Four low-voltage bushings leave a transformer tank side by side, three phases and neutral, each phase with 1,340 A at 50 Hz. The tank wall is 6 mm structural steel, and a magnetic ring closed round a single conductor would run hot. Design the piece of wall that carries these bushings; we cut the opening in the wall to suit.

Datum: the first bushing's centre, on the wall's outer face. The others follow at 110, 220 and 330 mm. Each needs a 70 mm hole and a flat seat 100 mm across for its gasket.

Around it: the tank's corner lies 64 mm before the first centre. A welded bar begins 420 mm after it, another 120 mm below, and the lid's rim 105 mm above. The wall's top rib begins 367 mm below.

Inside is hot oil, at 55 kPa at most; outside, damp air. It must stay oil-tight. 300 a year.

One non-magnetic plate round all four conductors solves the heating. The steel beyond it still encloses them, but together their currents add up to nothing. Stainless steel 304 is non-magnetic and welds to the structural steel wall.

The plate is 445 × 120 mm. Each gasket seat has a radius of 50 mm, so 60 mm above and below the centres keeps the weld 10 mm off the seats. Toward the tank's corner only 64 mm is free. There the plate ends at 55 mm, which leaves 5 mm beside the seat and 9 mm of wall to weld to. The far end has 60 mm.

It is as thick as the wall, 6 mm, so the butt weld is flush on both faces. The bar below, 20 × 40 mm and 1,580 mm long, bends with the wall and doesn't count as a support. Wall and plate together span 472 mm from the rib to the rim, so 55 kPa bends them with about 0.5 × 0.055 × 472² / 6² = 170 MPa at rib and rim, and with less in the plate between. 304 yields at about 210 MPa.

Corners have a 20 mm radius, so the weld runs round without a stop. Outline and the four 70 mm holes are laser-cut together, and the plate is painted with the tank.

The model, in build123d:

```python
"""Bushing insert.

The origin is on the outer face, at the plate's end toward the tank's corner and level with the bushings' centres.
The first centre is at y = 55; x points out of the tank and z up.
"""

from build123d import *

RIGHT = (1, 0, 0)
LEFT = (-1, 0, 0)
BACK = (0, 1, 0)
CUT = Mode.SUBTRACT


def row(count, pitch, middle=0):
    return [middle + (k - (count - 1) / 2) * pitch for k in range(count)]


TANK_T = 6
BUSHING_Z, LV_BUSHING_Y = 1470, row(4, 110, 435)  # neutral, L1, L2, L3
LV_HOLE = 70
INSERT_Y, INSERT_Z = (215, 660), (1410, 1530)  # stainless, so that no steel ring closes round an LV stem


def outline(points, plane=Plane.XY):
    """A sketch through points (u, v), or (u, v, corner radius)."""
    with BuildSketch(plane) as sketch:
        Polygon(*[p[:2] for p in points], align=None)
        for u, v, radius in [p for p in points if len(p) == 3]:
            fillet(sketch.vertices().sort_by_distance((u, v, 0))[0], radius)
    return sketch.sketch


def toward(point, way):
    """The place at point whose z runs along way."""
    return Plane(point, x_dir=BACK if abs(Vector(way).X) > 0.9 else RIGHT, z_dir=way).location


def boss(d, points, way, length, mode=Mode.ADD):
    with Locations(*[toward(p, way) for p in points]):
        Cylinder(d / 2, length, align=(Align.CENTER, Align.CENTER, Align.MIN), mode=mode)


def drill(d, points, way, depth):
    boss(d, points, way, depth, CUT)


def rounded(u, v, radius, plane=Plane.XY):
    """A rectangle between limits, with round corners."""
    return outline([(u[0], v[0], radius), (u[1], v[0], radius), (u[1], v[1], radius), (u[0], v[1], radius)], plane)


with BuildPart() as part:
    extrude(rounded((0, INSERT_Y[1] - INSERT_Y[0]), [z - BUSHING_Z for z in INSERT_Z], 20, Plane.YZ), TANK_T, LEFT)
    drill(LV_HOLE, [(0, y - INSERT_Y[0], 0) for y in LV_BUSHING_Y], LEFT, TANK_T)

result = part.part
```
